This part closes the magnetic circuit behind the ring magnet of a fan rotor and joins the magnet to the shaft's boss and the plastic hub. Depths are from the outer face of its closed end, in mm.

- Magnet: four poles, 20.98 outside, bonded in at depths 4.3 to 17.8. Its last 1.5 must stand out in the open for a Hall sensor.
- Flux: 23 µWb a pole, half returning each way round.
- Boss: neck 4.02, pressed in and riveted over at the centre. The magnet's 0.3 air gap depends on this fit.
- Hub: plastic moulded over the outside, 23.7 across at the closed end and 24.4 at the open end. It needs 0.8 of wall and must neither slip under 5 mN·m nor come off.
- Speed 12,300 rpm, in humid air up to 50 °C.
- Make 600,000 a year.

A magnetic cup in these numbers is a deep-drawing job: DC01 steel, 0.5 mm thick, blanked, drawn twice, trimmed and pierced. Zinc plating protects it from damp air.

The cup is 22 mm outside and 16.3 mm deep, so the magnet stands out by 1.5 mm. Its bore of 21 mm leaves 0.02 mm for adhesive. Half a pole's flux through the wall gives 11.5 µWb / (0.5 × 16.3 mm²) = 1.4 T, which mild steel still carries.

The inside corner has a radius of 1.5 mm, three times the sheet, so that it draws without tearing. The 4.00 mm centre hole is pierced after drawing and then shaved, because it sets how true the magnet runs; it grips the neck by 0.02 mm.

Three 2 mm holes on a 6 mm radius let the hub's plastic flow through and form heads inside. At 5 mN·m each peg carries only about 0.3 N.

The model, in OpenSCAD:

```openscad
// Yoke. Its closed end is up: the outer face, from which depths are counted,
// lies at z = 24.5, and the open rim at z = 8.2.

$fn = 96;

YOKE_D = 22;
YOKE_T = 0.5;
YOKE_R = 1.5;
YOKE_Z = 8.2;
YOKE_TOP = 24.5;
PEG_D = 2;
PEG_R = 6;
PEGS = 3;
NECK_HOLE = 4;

eps = 0.01;

// A round body with its upper edge rounded.
module drum(d, low, high, radius) {
    rotate_extrude()
        polygon(concat(
            [[0, low], [d / 2, low]],
            [for (a = [0 : 360 / $fn : 90])
                [d / 2 - radius + radius * cos(a), high - radius + radius * sin(a)]],
            [[0, high]]
        ));
}

module hole(d) {
    translate([0, 0, YOKE_Z])
        cylinder(d = d, h = YOKE_TOP - YOKE_Z + eps);
}

module yoke() {
    difference() {
        drum(YOKE_D, YOKE_Z, YOKE_TOP, YOKE_R + YOKE_T);
        drum(YOKE_D - 2 * YOKE_T, YOKE_Z - eps, YOKE_TOP - YOKE_T, YOKE_R);
        hole(NECK_HOLE);
        for (i = [0 : PEGS - 1])
            rotate([0, 0, i * 360 / PEGS])
                translate([PEG_R, 0, 0])
                    hole(PEG_D);
    }
}

yoke();
```
